Datum: midway between the finger holes, on the underside.
- Carries a gripper finger on a sliding base jaw, and a wiper that keeps coolant out of the slot beneath.
- Below: the base jaw's pad, 32 x 13 mm. Two hollow fitted screws, 20 mm apart along the travel, centre and clamp this part: shank 8.47 mm, flange 9.8 mm across and 1 mm thick. Each hole must be sealed.
- The cover lies 0.3 mm below. Its slot is 43 x 14 mm, and the slot's centre shifts 5 mm either way.
- Above: the finger, with two M6 screws through the fitted screws and 10 mm centring sleeves that enter by 3 mm.
- Three of these close towards the axis at 120°, their datum then 38 mm from it.
- 955 N along the travel, or 2,900 N if one jaw takes the whole force; 2,300 N downward.
- Coolant and chips; 1,200 a year.

The wiper must surround the slot over the whole stroke, so its loop has to be longer than 43 + 10 = 53 mm. I set its middle line at 54 x 18 mm, in a groove 3 mm wide and 1.7 mm deep. With 1 mm of wall outside it, the plate becomes 59 x 23 mm. When the jaws close, over 4 mm remain between neighbours.

Fingers are changed often and chips scour the top, so I use 420 stainless, milled from flat bar, hardened, and ground on both faces and in the bores.

The plate is 3.2 mm thick, which leaves 1.5 mm above the groove. A seat of 33 x 18 mm rises 3 mm more and gives the finger a small, flat face.

Each hole is 8.5 mm up to 2.2 mm, then 10 mm to the top. The fitted screw's flange rests on that step, and exactly 3 mm remain above it for the centring sleeve. A shallow recess underneath takes an O-ring.

CAD program (OpenSCAD, mm):

```openscad
// Intermediate jaw.

$fn = 96;
eps = 0.01;

LEAD_IN = 0.3;
FINGER_PITCH = 20;
FINGER_SEAT_D = 10;
FINGER_SEAT_DEPTH = 3;
FINGER_HOLES = [for (side = [1, -1]) [side * FINGER_PITCH / 2, 0]];
PLATE_L = 59;
PLATE_W = 23;
PLATE_T = 3.2;
PLATE_R = 2;
SEAT_L = 33;
SEAT_W = 18;
SEAT_H = 3;
SLEEVE_D = 8.5;
SLEEVE_FLANGE_T = 1;
SLEEVE_GLAND_D = 11;
SLEEVE_GLAND_DEPTH = 0.75;
SLEEVE_Z = PLATE_T + SEAT_H - FINGER_SEAT_DEPTH - SLEEVE_FLANGE_T;
// middle line of the seal groove
LOOP_L = 54;
LOOP_W = 18;
LOOP_R = 2.5;
LOOP_GROOVE_W = 3;
LOOP_GROOVE_DEPTH = 1.7;

top = PLATE_T + SEAT_H;

module rounded_rectangle(l, w, r) {
    offset(r = r)
        square([l - 2 * r, w - 2 * r], center = true);
}

// The middle line of the jaw seal's groove, moved outward by that much.
module loop_outline(out) {
    rounded_rectangle(LOOP_L + 2 * out, LOOP_W + 2 * out, LOOP_R + out);
}

module finger_hole() {
    rotate_extrude()
        polygon([
            [0, -eps],
            [SLEEVE_D / 2, -eps],
            [SLEEVE_D / 2, SLEEVE_Z],
            [FINGER_SEAT_D / 2, SLEEVE_Z],
            [FINGER_SEAT_D / 2, top - LEAD_IN],
            [FINGER_SEAT_D / 2 + LEAD_IN, top],
            [FINGER_SEAT_D / 2 + LEAD_IN, top + eps],
            [0, top + eps]
        ]);
    translate([0, 0, -eps])
        cylinder(d = SLEEVE_GLAND_D, h = SLEEVE_GLAND_DEPTH + eps);
}

module seal_groove() {
    translate([0, 0, -eps])
        linear_extrude(LOOP_GROOVE_DEPTH + eps)
            difference() {
                loop_outline(LOOP_GROOVE_W / 2);
                loop_outline(-LOOP_GROOVE_W / 2);
            }
}

difference() {
    union() {
        linear_extrude(PLATE_T)
            rounded_rectangle(PLATE_L, PLATE_W, PLATE_R);
        translate([-SEAT_L / 2, -SEAT_W / 2, 0])
            cube([SEAT_L, SEAT_W, top]);
    }
    for (p = FINGER_HOLES)
        translate(p)
            finger_hole();
    seal_groove();
}
```
